Each end panel of a warehouse robot is held at its two outer ends by a small upright on the steel floor plate. Measured up from the plate's top, the front panel's M4 screws lie at 66 mm and the rear panel's 4.2 mm tapping screws at 79 mm; one part should serve all four places. Behind the upright each M4 screw takes a nut 7 mm across flats; the tapping screws go in from behind, into the panel's boss. The panel's round boss, up to 13 mm across, bears on the upright's flat outer face. The upright may stand 0.5 mm out of place, and the panel must still line up with the shell round it. A person may push on the panel with 100 N. Production needs 2,000 a year.

The upright is an L of 5 mm S355, 18 mm wide: a leg 88 mm high and a foot 30 mm long to weld to the floor plate. It is laser-cut with both holes and bent once, with an inside radius of 8 mm.

The push decides the thickness. 100 N at the upper screw acts 74 mm above the foot and gives 99 MPa. The screw moves about 0.5 mm, nearly half of it from the bend, which stands clear of the floor plate. At 3 mm the same push gives 281 MPa and 2.2 mm, and the panel's gap would visibly open.

Both screw heights are in every post, 13 mm apart, so there is only one part to stock. The holes are 5.5 mm for screws of about 4 mm. That gives roughly 0.7 mm of adjustment each way to set the panel after welding. The M4 nuts alone are too small for these holes: a nut's bearing face may be only 5.9 mm across, which leaves 0.2 mm all round, and nothing on one side once the panel is shifted 0.5 mm. So each nut sits on an M4 washer, 9 mm across and 0.8 mm thick, which then still bears on about 1 mm of steel on that side. The 18 mm width covers the 13 mm boss.

The model, in CadQuery:

```python
"""End post. z counts from the ground: the floor plate's top, on which the foot stands, is at z = 35. The outer face is at x = 0."""

import cadquery as cq

END_BOSS, REAR_BOSS = (337, -463, 101), (333, -465, 114)  # where the fascias are screwed to the frame
BASE_Z = 31
BASE_T = 4
FLOOR_Z = BASE_Z + BASE_T
POST_WIDE, POST_T = 18, 5
POST_TOP = REAR_BOSS[2] + 9
FOOT = 30
BEND_R = 8  # inside radius
CLEAR = {3: 3.4, 4: 4.5, 5: 5.5, 6: 6.6, 8: 9, 10: 11}

post = (
    cq.Workplane("XZ")
    .polyline([
        (0, POST_TOP),
        (0, FLOOR_Z),
        (FOOT, FLOOR_Z),
        (FOOT, FLOOR_Z + POST_T),
        (POST_T, FLOOR_Z + POST_T),
        (POST_T, POST_TOP),
    ])
    .close()
    .extrude(POST_WIDE / 2, both=True)
    .edges(cq.selectors.NearestToPointSelector((POST_T, 0, FLOOR_Z + POST_T)))
    .fillet(BEND_R)
    .edges("|Y and <X and <Z")
    .fillet(BEND_R + POST_T)
)

# oversize, to set the fascia after welding; each M4 nut takes a 9 mm washer
holes = (
    cq.Workplane("YZ")
    .pushPoints([(0, END_BOSS[2]), (0, REAR_BOSS[2])])
    .circle(CLEAR[5] / 2)
    .extrude(POST_T)
)

result = post.cut(holes)
```
